- Core of a 150 mm drive wheel, 40 mm wide, on an indoor tug.
- Positions run outward from the tug's middle; the wheel's centre plane is at 200.
- It sits on a 20 mm axle that ends at 214, with a 6 × 6 × 16 key standing 2.5 mm proud. The key's ends are round, which leaves 10 mm straight.
- A 26 mm spacer bears on it from inside at 195. A 34 mm washer clamps it from outside.
- The axle's fixed housing, 56 mm across, reaches out to 193.
- A urethane tread, 6 mm thick, is moulded round it and must not creep.
- Torque 18 N m peak, both ways; wheel load 280 N, with shocks.
- Needed: 120 a year.

The housing reaches to within 7 mm of the wheel's centre plane, so a central web wouldn't fit with enough length for the key. I set the web off-centre, from 195 to 215. That leaves 2 mm to the housing, a 15 mm deep dish inside and a 5 mm one outside.

The hub is turned from 6061-T6. Its rim is 138 mm across and 9 mm thick, which leaves 6 mm for the tread.

Torque decides the web's 20 mm. At a 10 mm radius, 18 N m is 1,800 N on the key. Over 10 × 2.5 mm that is 72 MPa, which this alloy bears easily. The keyway is broached to 12.8 mm from the centre, 0.3 mm clear of the key's top.

Twelve 5 mm holes, 4 mm deep, run round the rim's middle. Urethane fills them and locks the tread, so it doesn't depend on the bond alone. Six 22 mm holes take weight out of the web.

CAD program (CadQuery, mm):

```python
"""Wheel hub."""

import cadquery as cq

TRACK = 400
WHEEL_W = 40
HUB_D, HUB_DISH_D, HUB_WEB, HUB_HOLE_D, HUB_HOLE_PCD = 138, 120, (195, 215), 22, 74
TREAD_PEG_D, TREAD_PEG_L, TREAD_PEG_ANGLES = 5, 4, range(15, 360, 30)
AXLE_D = 20
KEY_W = 6
KEY_HUB = 12.8
LEAD_IN = 0.5


def tread_pegs(z):
    """Holes in the hub's rim; the tread fills them, and is so keyed to it."""
    top = HUB_D / 2 + 1
    bottom = HUB_D / 2 - TREAD_PEG_L
    peg = (
        cq.Workplane("XY", origin=(0, 0, z))
        .polyline([(top, 0), (top, TREAD_PEG_D / 2), (bottom, TREAD_PEG_D / 2), (bottom - 0.3 * TREAD_PEG_D, 0)])
        .close()
        .revolve(360, (0, 0, 0), (1, 0, 0))
    )
    return [peg.rotate((0, 0, 0), (0, 0, 1), a) for a in TREAD_PEG_ANGLES]


inner, outer = (TRACK - WHEEL_W) / 2, (TRACK + WHEEL_W) / 2
axle_r, dish_r, hub_r = AXLE_D / 2, HUB_DISH_D / 2, HUB_D / 2

hub = (
    cq.Workplane("XZ")
    .polyline([
        (axle_r, HUB_WEB[0] + LEAD_IN), (axle_r + LEAD_IN, HUB_WEB[0]),
        (dish_r, HUB_WEB[0]),
        (dish_r, inner + LEAD_IN), (dish_r + LEAD_IN, inner),
        (hub_r, inner), (hub_r, outer),
        (dish_r + LEAD_IN, outer), (dish_r, outer - LEAD_IN),
        (dish_r, HUB_WEB[1]),
        (axle_r + LEAD_IN, HUB_WEB[1]), (axle_r, HUB_WEB[1] - LEAD_IN),
    ])
    .close()
    .revolve(360, (0, 0, 0), (0, 1, 0))
)

keyway = cq.Workplane("XY", origin=(0, 0, HUB_WEB[0])).box(
    KEY_HUB, KEY_W, HUB_WEB[1] - HUB_WEB[0], centered=(False, True, False)
)
hub = hub.cut(keyway)

holes = (
    cq.Workplane("XY", origin=(0, 0, HUB_WEB[0]))
    .polarArray(HUB_HOLE_PCD / 2, 30, 360, 6)
    .circle(HUB_HOLE_D / 2)
    .extrude(HUB_WEB[1] - HUB_WEB[0])
)
hub = hub.cut(holes)

for peg in tread_pegs(TRACK / 2):
    hub = hub.cut(peg)

result = hub
```
